This part holds a servo motor's stator and front bearing on the customer's machine, within 100 mm square, by a 95 j6 x 3.5 mm collar and four M8 screws on a 115 mm circle. Back from the mounting face, it takes a 47 x 14 mm bearing from 8 mm, fixed both ways, and a 64 mm steel stator from 27 mm, 90.10 to 90.13 mm across, gripped up to 135 °C and guided by a 2 mm pin underneath at 82 mm; an 86.6 x 2.5 mm ring and 10.2 mm of coils lie ahead of it, and at 88 mm the rear housing's 93 H7 register, 4.5 mm deep, joins on with M5 screws at 87 x 54 mm. A pulley level with the face pulls with 990 N, 20 mm ahead; torque peaks at 18.4 N m, an M4 earth screw enters on top at 8.5 mm, and 20,000 are needed yearly.

The bearing and the stator must share one axis, so flange, front wall and tube are a single A356 casting. Its corner lobes are about 12 mm thick, which suits a gravity die better than a pressure die.

Reliefs of 8 mm radius clear the M8 heads and leave 4.5 mm of wall outside the stator there, thinning with draft to 3.8 mm at the rear joint. The seat is bored to 90 mm, +0/-0.035, which makes the stator 0.10 to 0.165 mm tight. Heating to 135 °C takes back about 0.1 mm. The stator stops on a 1 mm shoulder.

The bearing sits between a 41 mm lip and a circlip groove, in a hub tied to the front wall by four ribs. The hub's face lies 1.5 mm behind the flange face, so a pulley clears it. The rear spigot has 0.15 mm of play, because the shrink fit swells it by about 0.1 mm.

CAD program (FreeCAD, mm):

```python
"""Stator housing. Z runs back from the mounting face, and Y is up."""

import math
import FreeCAD as App
import Part
from FreeCAD import Vector

FLANGE, FLANGE_T, FLANGE_R = 100, 12, 9
COLLAR_D, COLLAR_H = 95, 3.5
BOLT_CIRCLE, BOLT_D = 115, 9
RECESS_D, RECESS_DEPTH, FRONT_WALL = 87, 5, 4.5
HUB_D, HUB_Z, SEAL_BORE = 52, 1.5, 41  # the hub's face stays clear of a pulley on the shaft's shoulder
EARTH_Z, EARTH_DEPTH, EARTH_SPOT, EARTH_SPOT_DEPTH = 8.5, 10, 10, 0.2  # takes an M4 ring terminal, DIN 46234
SEAM = 88
REAR_L = 60
REAR_END = SEAM + REAR_L
CROWN, CROWN_FLAT, RELIEF_R, EDGE_R = 1.5, 28, 8, 1.5
BODY_DRAFT = 0.55
CORE_DRAFT = 1
STOCK = 1.1
CAST_R = 1.6
LEAD_IN = 0.5
SPIGOT_D = 93
SPIGOT_L = 4
SPIGOT_PLAY = 0.15
TIE_PITCH = (87, 54)
TIE_THREAD = 12
FRONT_BEARING, FRONT_BEARING_Z = (20, 47, 14, 28.6), 8
CIRCLIP_Z = FRONT_BEARING_Z + FRONT_BEARING[2]
CIRCLIP_GROOVE_D = 49.5
CIRCLIP_GROOVE_W = 1.85
FRONT_HUB_D, FRONT_HUB_END, RIBS, RIB_ANGLE, RIB_T, RIB_H = 55.5, 26, 4, 45, 6, 5
CORE_Z = 27
STATOR_D = 90
STATOR_BORE = 58
DOWEL = (2, 5)
GROOVE_X = 43.5
DOWEL_FIT = 0.02  # the pin is m6 and its hole H7, so it sits 0.012 to 0.028 tight
DOWEL_HOLE = DOWEL[0] - DOWEL_FIT
STATOR_PIN_TIP, STATOR_PIN_Z = GROOVE_X + 0.2, 82
RING_T = 2.5
RING_ROOM_D, RING_ROOM_Z = 88, CORE_Z - RING_T - 1
RELIEF_DEPTH = 0.25
BOSS_D = 8


def polar(radius, degrees):
    return radius * math.cos(math.radians(degrees)), radius * math.sin(math.radians(degrees))


def tan(degrees):
    return math.tan(math.radians(degrees))


def arc(x, y, radius, start, end):
    """Start, middle and end (x, y) of an arc round a centre, between two angles."""
    offsets = [polar(radius, angle) for angle in (start, (start + end) / 2, end)]
    return [(x + dx, y + dy) for dx, dy in offsets]


def closed_wire(stops):
    """Straight lines from stop to stop; a stop is one point, or the three points of an arc."""
    edges = []
    for last, stop in zip(stops[-1:] + stops[:-1], stops):
        if last[-1].distanceToPoint(stop[0]) > 1e-6:
            edges.append(Part.LineSegment(last[-1], stop[0]).toShape())
        if len(stop) == 3:
            edges.append(Part.Arc(*stop).toShape())
    return Part.Wire(edges)


def figure(corners):
    """A face in the XZ plane through corners (x, z), or (x, z, radius) where they are rounded."""
    points = [Vector(c[0], 0, c[1]) for c in corners]
    stops = []
    for i, corner in enumerate(corners):
        point = points[i]
        if len(corner) == 2:
            stops.append([point])
            continue
        radius = corner[2]
        back = (points[i - 1] - point).normalize()
        ahead = (points[(i + 1) % len(points)] - point).normalize()
        half_angle = back.getAngle(ahead) / 2
        reach = radius / math.tan(half_angle)
        middle = (back + ahead).normalize() * (radius / math.sin(half_angle) - radius)
        stops.append([point + back * reach, point + middle, point + ahead * reach])
    return Part.Face(closed_wire(stops))


def turned(*corners):
    """A round feature from its half section (radius, z)."""
    return figure(corners).revolve(Vector(0, 0, 0), Vector(0, 0, 1), 360)


def sleeve(bore, outside, start, end):
    """A ring round the Z axis."""
    return turned((outside / 2, start), (outside / 2, end), (bore / 2, end), (bore / 2, start))


def tapped(d, pitch, thread):
    """A blind tapped hole from z = 0 downward, with its drill's run-out and point."""
    core, depth = (d - pitch) / 2, thread + 1.6 * pitch
    return turned((0, 0), (d / 2, 0), (d / 2, -thread), (core, -thread), (core, -depth), (0, -depth - core * tan(20)))


def rounded_rectangle(width, height, radius, z, inset=0):
    """A rounded rectangle's outline, smaller by inset all round."""
    x, y, r = width / 2 - radius, height / 2 - radius, radius - inset
    corners = [arc(x, y, r, 0, 90), arc(-x, y, r, 90, 180), arc(-x, -y, r, 180, 270), arc(x, -y, r, 270, 360)]
    return closed_wire([[Vector(u, v, z) for u, v in corner] for corner in corners])


def body_outline(z, inset=0):
    """The body's section behind the flange, smaller by inset all round."""
    half, flat, relief = FLANGE / 2 - inset, CROWN_FLAT / 2, RELIEF_R + inset
    bolt = polar(BOLT_CIRCLE / 2, 45)[0]
    lobe = bolt - relief
    crown_r = ((lobe - flat) ** 2 + CROWN ** 2) / (2 * CROWN)
    # where the crown runs into the rounded edge
    angle = math.degrees(math.asin((lobe - EDGE_R - flat) / (crown_r - EDGE_R)))
    edge_x = half - crown_r + polar(crown_r - EDGE_R, angle)[0]

    top_edge = arc(lobe - EDGE_R, half - EDGE_R, EDGE_R, 90, 0)
    bolt_relief = arc(bolt, bolt, relief, 180, 270)
    side = [arc(edge_x, lobe - EDGE_R, EDGE_R, 90, angle), arc(half - crown_r, flat, crown_r, angle, 0)]
    lower_side = [[(x, -y) for x, y in stop[::-1]] for stop in [bolt_relief, *side][::-1]]
    bottom = [[(y, -x) for x, y in stop] for stop in side]
    right = [top_edge, bolt_relief, *side, *lower_side, *bottom]
    left = [[(-x, y) for x, y in stop[::-1]] for stop in right[::-1]]
    return closed_wire([[Vector(x, y, z) for x, y in stop] for stop in right + left])


def body_sections(start, end, draft):
    """The outline at its full size, and where the draft has made it smallest."""
    return [body_outline(start), body_outline(end, abs(end - start) * tan(draft))]


def stator_housing_casting():
    """Flange, front shield and stator tube in one casting, parted at the flange's back."""
    collar, recess, hub, floor = COLLAR_D / 2 + STOCK, RECESS_D / 2, HUB_D / 2, RECESS_DEPTH + FRONT_WALL
    lip, seat, seat_floor, inner_hub = SEAL_BORE / 2 - STOCK, FRONT_BEARING[1] / 2 - STOCK, FRONT_BEARING_Z + STOCK, FRONT_HUB_D / 2
    spigot, mouth, tube, hub_end = SPIGOT_D / 2 + STOCK, SEAM + SPIGOT_L + STOCK, STATOR_D / 2 - STOCK, FRONT_HUB_END + STOCK
    tube_floor = tube - (mouth - floor) * tan(CORE_DRAFT)

    flange = Part.makeLoft([rounded_rectangle(FLANGE, FLANGE, FLANGE_R, FLANGE_T),
                            rounded_rectangle(FLANGE, FLANGE, FLANGE_R, -STOCK, (FLANGE_T + STOCK) * tan(1))], True, True)
    body = Part.makeLoft(body_sections(FLANGE_T, SEAM + STOCK, BODY_DRAFT), True, True)
    casting = flange.fuse(body)
    casting = casting.fuse(turned((0, -COLLAR_H), (collar - 0.1, -COLLAR_H), (collar + 0.1, -STOCK), (0, -STOCK)))
    casting = casting.fuse(turned((0, SEAM), (spigot + 0.2, SEAM), (spigot, mouth), (0, mouth))).removeSplitter()
    # dished recess round the hub, and the bore for a shaft seal
    casting = casting.cut(turned((0, -COLLAR_H), (recess, -COLLAR_H), (recess - 0.6, RECESS_DEPTH, 3), (hub + 0.3, RECESS_DEPTH, 2), (hub, HUB_Z, 1), (lip, HUB_Z),
                                 (lip - 0.4, seat_floor), (0, seat_floor)))
    # the stator's room and the bearing hub inside it
    casting = casting.cut(turned((0, mouth), (tube, mouth), (tube_floor, floor, 2), (inner_hub + 0.6, floor, 2), (inner_hub, hub_end), (seat, hub_end),
                                 (seat - 0.6, seat_floor, CAST_R), (0, seat_floor)))

    half_rib = [(RIB_T / 2 + 2, floor - 1), (RIB_T / 2 + 2, floor), (RIB_T / 2, floor, CAST_R), (RIB_T / 2 - 0.4, floor + RIB_H, CAST_R)]
    rib = figure([*half_rib, *[(-x, *rest) for x, *rest in half_rib[::-1]]]).extrude(Vector(0, tube - inner_hub + 2.5, 0))
    rib.translate(Vector(0, inner_hub - 1.5, 0))
    for i in range(RIBS):  # ribs
        casting = casting.fuse(rib.rotated(Vector(0, 0, 0), Vector(0, 0, 1), RIB_ANGLE + i * 360 / RIBS))

    # boss under the earth point
    boss = Part.makeLoft([rounded_rectangle(BOSS_D, EARTH_DEPTH + 3, 3, floor - 1),
                          rounded_rectangle(BOSS_D, EARTH_DEPTH + 3, 3, floor + 4, 5 * tan(3))], True, True)
    boss.translate(Vector(0, FLANGE / 2 - EARTH_DEPTH + 1, 0))
    return casting.fuse(boss).removeSplitter()


def stator_housing_front_cut():
    """Flange face, collar and seal bore (radius, z)."""
    collar, lip = COLLAR_D / 2, SEAL_BORE / 2
    return ([(collar - 0.3, -COLLAR_H), (collar, 0.3 - COLLAR_H), (collar, 0), (FLANGE * 0.7, 0)],
            [(lip + 0.4, HUB_Z), (lip, HUB_Z + 0.4), (lip, FRONT_BEARING_Z + 2)])


def stator_housing_rear_cut():
    """Spigot with joint face, stator seat and bearing seat (radius, z)."""
    spigot, tube, seat, mouth = (SPIGOT_D - SPIGOT_PLAY) / 2, STATOR_D / 2, FRONT_BEARING[1] / 2, SEAM + SPIGOT_L
    return ([(spigot - 0.4, mouth), (spigot, mouth - 0.8), (spigot, SEAM), (FLANGE * 0.6, SEAM)],
            [(tube + 0.3, mouth), (tube, mouth - 0.8), (tube, CORE_Z), (tube - 3, CORE_Z)],
            [(seat + LEAD_IN, FRONT_HUB_END), (seat, FRONT_HUB_END - LEAD_IN), (seat, FRONT_BEARING_Z), (SEAL_BORE / 2 - 2, FRONT_BEARING_Z)])


face, seal = stator_housing_front_cut()
joint, tube, seat = stator_housing_rear_cut()
cuts = [
    turned(*face, (face[-1][0], -COLLAR_H)),
    turned((0, HUB_Z), *seal, (0, seal[-1][1])),
    turned(*joint[::-1], *tube, (tube[-1][0], FRONT_HUB_END), *seat, (0, FRONT_BEARING_Z), (0, REAR_END), (joint[-1][0], REAR_END)),
    sleeve(STATOR_D - 1, STATOR_D + 2 * RELIEF_DEPTH, CORE_Z, CORE_Z + CIRCLIP_GROOVE_W),  # relief at the shoulder
    sleeve(STATOR_BORE + 2, RING_ROOM_D, RING_ROOM_Z, CORE_Z),  # room for the stator's ring
    sleeve(SEAL_BORE, CIRCLIP_GROOVE_D, CIRCLIP_Z, CIRCLIP_Z + CIRCLIP_GROOVE_W),
    # for the pin that guides and keys the stator
    Part.makeCylinder(DOWEL_HOLE / 2, FLANGE / 2 - STATOR_PIN_TIP, Vector(0, -FLANGE / 2, STATOR_PIN_Z), Vector(0, 1, 0)),
]
for i in range(4):
    x, y = polar(BOLT_CIRCLE / 2, 45 + 90 * i)
    cuts.append(Part.makeCylinder(BOLT_D / 2, FLANGE_T + 2, Vector(x, y, -1)))
tie_hole = tapped(5, 0.8, TIE_THREAD)
for x in (-TIE_PITCH[0] / 2, TIE_PITCH[0] / 2):
    for y in (-TIE_PITCH[1] / 2, TIE_PITCH[1] / 2):
        cuts.append(tie_hole.translated(Vector(x, y, SEAM)))
cuts.append(Part.makeCylinder(EARTH_SPOT / 2, 2 * EARTH_SPOT_DEPTH, Vector(0, FLANGE / 2 - EARTH_SPOT_DEPTH, EARTH_Z), Vector(0, 1, 0)))
earth_hole = tapped(4, 0.7, EARTH_DEPTH).rotated(Vector(0, 0, 0), Vector(1, 0, 0), -90)
cuts.append(earth_hole.translated(Vector(0, FLANGE / 2, EARTH_Z)))

housing = stator_housing_casting()
for cut in cuts:
    housing = housing.cut(cut)

result = housing.removeSplitter()
Part.show(result)
```
